Base of a ball screw module, 1,000 a year, indoors. x, y, z run from motor end, centreline and frame's face. End plates close x 0 and 936 (M3 at y/z ±41.5/7, ±43.5/54). The frame takes M5 every 120, x 48-888, y ±41.5, and 5 mm dowels at x 280, 820. On one plane, z 8, stand a 20 x 660 rail from x 230 (M5 every 60 from x 250), a bearing housing (M5 at x/y 152, 205/±22; 4 mm dowels 165/-22, 192/22) and an end block (M5 901, 920/±22; dowels 918.5/±12). Their feet, 58 wide, cover x 142-215 and 895-927. M3 threads hold sensors (331, 339, 391, 399, 866, 874/-29), lead clips (240, 309, 369, 844/-26; 100/-12) and a cable clamp (5/±13); M4 earths it at x 45. Three 2.5 mm leads run lengthwise, one of them through the clips. Carriage arms pass at z 60. Ends take 1,040 N lengthwise at z 56.

Everything along 936 mm can share one section, and 1,000 a year pays for a die, so I extrude it in 6063-T6 with 2.5 mm walls. Beads of 7 x 8 mm on the wall tops hold the upper end plate screws. The tops end at 58, 2 mm under the carriage's arms.

The underside is relieved by 4.5 mm, which leaves two feet and a 12 mm keel. The keel gives the rail's screws 8 mm of thread, of which they use 7. Above the feet the section rises into ledges, so the frame's M5 threads can be 10 mm deep.

Feet and keel carry 1 mm of stock and are milled first. Lying on that face, the channel gets all its seats and dowel holes in one clamping, so they share one plane and one line. A shoulder 4 mm wide and 3.5 high sets the rail straight. Two of the lengthwise leads press past a 2.2 mm mouth into a 3 mm groove in the ledge. The finish is anodising, masked at the earth screw and at the end plates' threads.

The part in CadQuery (millimetres):

```python
"""Channel."""

import cadquery as cq

PITCH = {3: 0.5, 4: 0.7, 5: 0.8, 6: 1}
CLEAR = {3: 3.4, 4: 4.5, 5: 5.5, 6: 6.6}
RUN_OUT = 3  # pitches drilled beyond a blind thread
LEAD_IN = 0.5  # a bore's chamfer unless told; the frame's dowel holes take 0.3
DIE_R = 0.5  # corners of the extrusions
STOCK = 0.5  # on extruded faces that are milled
DOWEL_SLIP_D = 4.03
RAIL_X = 230
RAIL_W = 20
RAIL_END, RAIL_PITCH, RAIL_BOLTS = 20, 60, 11
LENGTH, WIDTH, HEIGHT = 936, 94, 58
WALL, BEAD_W, BEAD_H = 2.5, 7, 8
FLOOR_Z, SEAT_Z = 8.5, 8  # the floor as extruded, and its milled seats
BASE_STOCK = 1  # under feet and keel, which are milled flat as the datum of all seats
RECESS_Z, KEEL_W = 4.5, 12  # relieved underside, with a rib for the rail's bolts
LEDGE_Y, LEDGE_Z = 36, 21
LEDGE_KNEE_Z, LEDGE_TOP_Y = 11, 40  # its sloping face
GROOVE_W, GROOVE_MOUTH, GROOVE_Z = 3, 2.2, 14.5  # the sensor leads are pushed in past a lip
SHOULDER_W, SHOULDER_Z = 4, 11.5  # the rail's datum
RAIL_SIDE_GAP = 1  # beside the rail, opposite its datum
SEAT_W, SEAT_R, SEAT_PAST = 60, 11, 10  # seats of the housing and the end block
MOUNT_Y, MOUNT_PITCH, MOUNT_COUNT, MOUNT_DEPTH = 41.5, 120, 8, 10  # M5 for the machine's frame
BASE_DOWEL_D, BASE_DOWELS_X = 5, (280, 820)  # H7, in the keel under the rail: they set the travel's line on the machine
END_HOLES = [(side * y, z) for side in (-1, 1) for y, z in ((MOUNT_Y, 7), (WIDTH / 2 - BEAD_W / 2, HEIGHT - BEAD_H / 2))]  # M3
END_DEPTH = 8
EARTH_X = 45
FLANGE_T = 10
HOUSING_X = 215
FOOT_Y = 22
HOUSING_FEET = [(x, side * FOOT_Y) for x in (-10, -63) for side in (-1, 1)]
HOUSING_DOWELS = [(-23, FOOT_Y), (-50, -FOOT_Y)]
END_BLOCK_X = 910
END_BLOCK_L = 17
TOE_L = 15
TOE_FEET = [(-9, side * FOOT_Y) for side in (-1, 1)]
END_BLOCK_FEET = [(10, side * FOOT_Y) for side in (-1, 1)]
END_BLOCK_DOWELS = [(END_BLOCK_L / 2, side * 12) for side in (-1, 1)]
RETAINER_T = 9.5
RETAINER_GAP = 0.5  # between the bearing housing and the bearing retainer on its face
BUMPER_L = 14
RETAINER_X = HOUSING_X + RETAINER_GAP
BUMPER_X = RETAINER_X + RETAINER_T
CARRIAGE_L = 90
STROKE = 500
LIMIT_SPARE = 5  # a limit trips this far beyond the stroke, and 21 short of its bumper
LEFT_END = BUMPER_X + BUMPER_L + 5 + FLANGE_T + CARRIAGE_L / 2  # the screws in the ball nut's flange, with heads 5 high, meet the bumper
RIGHT_END = END_BLOCK_X - BUMPER_L - CARRIAGE_L / 2
STROKE_START = (LEFT_END + RIGHT_END - STROKE) / 2
FLAG_L = 25
FLAG_TAB_L = 18
FLAG_X = CARRIAGE_L / 2 - FLAG_TAB_L
SENSOR_Y = -29
SENSOR_L = 25
FORK_L = 6
SENSOR_HOLES_X, HOME_OFFSET = (-8, -16), 60
LOW_BEAM = STROKE_START - LIMIT_SPARE + FLAG_X
SENSORS_X = (LOW_BEAM, LOW_BEAM + HOME_OFFSET, LOW_BEAM + FLAG_L + STROKE + 2 * LIMIT_SPARE)  # limit, home, limit
MOTOR_LEAD_D, SENSOR_LEAD_D, EARTH_LEAD_D = 6, 2.5, 3.4
EXITS = {  # where each lead passes the cable clamp: y, diameter
    "power": (4.5, MOTOR_LEAD_D), "encoder": (-4.5, MOTOR_LEAD_D), "earth": (22, EARTH_LEAD_D),
    "near limit": (-18.5, SENSOR_LEAD_D), "home": (-22, SENSOR_LEAD_D), "far limit": (-25.5, SENSOR_LEAD_D),
}
GRIP_X = 5
GRIP_SCREW_Y = 13
P_CLIP_HOLE_Y = 6.5
P_CLIP_BEHIND, FLOOR_LEAD_Y = 16, -32.5  # a clip behind each sensor holds its lead down and outside the flag's line
LEAD_OUT_X = [x + FORK_L / 2 - SENSOR_L for x in SENSORS_X]  # where the leads leave the sensors
P_CLIPS = [*[(x - P_CLIP_BEHIND, FLOOR_LEAD_Y, FLOOR_Z) for x in LEAD_OUT_X], (240, FLOOR_LEAD_Y, FLOOR_Z), (100, EXITS["near limit"][0], SEAT_Z)]
RAIL_HOLES_X = [RAIL_X + RAIL_END + k * RAIL_PITCH for k in range(RAIL_BOLTS)]
FOOT_HOLES = [(HOUSING_X + x, y) for x, y in HOUSING_FEET] + [(END_BLOCK_X + x, y) for x, y in TOE_FEET + END_BLOCK_FEET]
DOWEL_HOLES = [(HOUSING_X + x, y) for x, y in HOUSING_DOWELS] + [(END_BLOCK_X + x, y) for x, y in END_BLOCK_DOWELS]
SENSOR_HOLES = [(beam + x, SENSOR_Y) for beam in SENSORS_X for x in SENSOR_HOLES_X]
P_CLIP_HOLES = [(x, y + P_CLIP_HOLE_Y) for x, y, _ in P_CLIPS]
GRIP_HOLES = [(GRIP_X, side * GRIP_SCREW_Y) for side in (-1, 1)]


def mirrored(half):
    """A whole outline from its right half, listed from the bottom up."""
    return [*half, *[(-u, v) for u, v in reversed(half)]]


def facing_left(x):
    """An end face at x that looks toward the motor."""
    return cq.Workplane(cq.Plane(origin=(x, 0, 0), xDir=(0, -1, 0), normal=(-1, 0, 0)))


def from_below(x):
    return cq.Workplane(cq.Plane(origin=(x, 0, 0), xDir=(1, 0, 0), normal=(0, 0, -1)))


def tapped_hole(mouths, size, depth):
    """A blind thread, with the tap drill's run-out under it."""
    return mouths.cboreHole(size - PITCH[size], size, depth, depth + RUN_OUT * PITCH[size])


def bore(mouths, diameter, depth, lead=LEAD_IN):
    """A bore with a lead-in chamfer at its mouth."""
    return mouths.cskHole(diameter, diameter + 2 * lead, 90, depth)


def channel_section():
    outer, inner, bead = WIDTH / 2, WIDTH / 2 - WALL, WIDTH / 2 - BEAD_W
    outline = mirrored([
        (KEEL_W / 2, -BASE_STOCK), (KEEL_W / 2, RECESS_Z), (LEDGE_Y, RECESS_Z), (LEDGE_Y + 1, -BASE_STOCK), (outer, -BASE_STOCK), (outer, HEIGHT),
        (bead, HEIGHT), (bead, HEIGHT - BEAD_H + 1), (inner, HEIGHT - BEAD_H - 1), (inner, GROOVE_Z),
        (inner - GROOVE_W, GROOVE_Z), (inner - GROOVE_W, LEDGE_Z - 2), (inner - GROOVE_MOUTH, LEDGE_Z - 1), (inner - GROOVE_MOUTH, LEDGE_Z),
        (LEDGE_TOP_Y, LEDGE_Z), (LEDGE_Y, LEDGE_KNEE_Z), (LEDGE_Y, FLOOR_Z)])
    near, far = RAIL_W / 2 - STOCK, RAIL_W / 2 + SHOULDER_W
    middle = len(outline) // 2
    outline[middle:middle] = [(far, FLOOR_Z), (far, SHOULDER_Z), (near, SHOULDER_Z), (near, FLOOR_Z)]
    return cq.Sketch().polygon([*outline, outline[0]]).vertices().fillet(DIE_R)


def end_seat(x, reach):
    return (
        cq.Workplane("XY", origin=(x, 0, SEAT_Z))
        .box(2 * reach, SEAT_W, LEDGE_Z, centered=(True, True, False))
        .edges("|Z").fillet(SEAT_R)
    )


channel = cq.Workplane("YZ").placeSketch(channel_section()).extrude(LENGTH)
channel = channel.cut(
    cq.Workplane("XY", origin=(0, 0, -BASE_STOCK)).box(LENGTH, WIDTH, BASE_STOCK, centered=(False, True, False))  # the mounting face
)

# seats of housing, end block and rail
rail_seat = (
    cq.Workplane("XY", origin=(0, RAIL_W / 2 - (RAIL_W + RAIL_SIDE_GAP), SEAT_Z))
    .box(LENGTH, RAIL_W + RAIL_SIDE_GAP, LEDGE_Z, centered=False)
)
channel = (
    channel
    .cut(end_seat(0, HOUSING_X + SEAT_PAST))
    .cut(end_seat(LENGTH, LENGTH - END_BLOCK_X + TOE_L + SEAT_PAST))
    .cut(rail_seat)
)

channel = (
    channel.copyWorkplane(cq.Workplane("XY", origin=(0, 0, FLOOR_Z)))
    .pushPoints([(x, 0) for x in RAIL_HOLES_X]).hole(5, FLOOR_Z)
    .pushPoints([(EARTH_X, 0)]).hole(4, FLOOR_Z)
    .pushPoints([*SENSOR_HOLES, *P_CLIP_HOLES, *GRIP_HOLES]).hole(3, FLOOR_Z)
    .pushPoints(FOOT_HOLES).hole(CLEAR[5], FLOOR_Z)
    .pushPoints(DOWEL_HOLES).hole(DOWEL_SLIP_D, FLOOR_Z)
)

channel = bore(channel.copyWorkplane(from_below(0)).pushPoints([(x, 0) for x in BASE_DOWELS_X]), BASE_DOWEL_D, SEAT_Z, 0.3)
channel = tapped_hole(
    channel.copyWorkplane(from_below(LENGTH / 2)).rarray(MOUNT_PITCH, 2 * MOUNT_Y, MOUNT_COUNT, 2), 5, MOUNT_DEPTH
)
for end in (facing_left(0), cq.Workplane("YZ", origin=(LENGTH, 0, 0))):
    channel = tapped_hole(channel.copyWorkplane(end).pushPoints(END_HOLES), 3, END_DEPTH)

result = channel
```
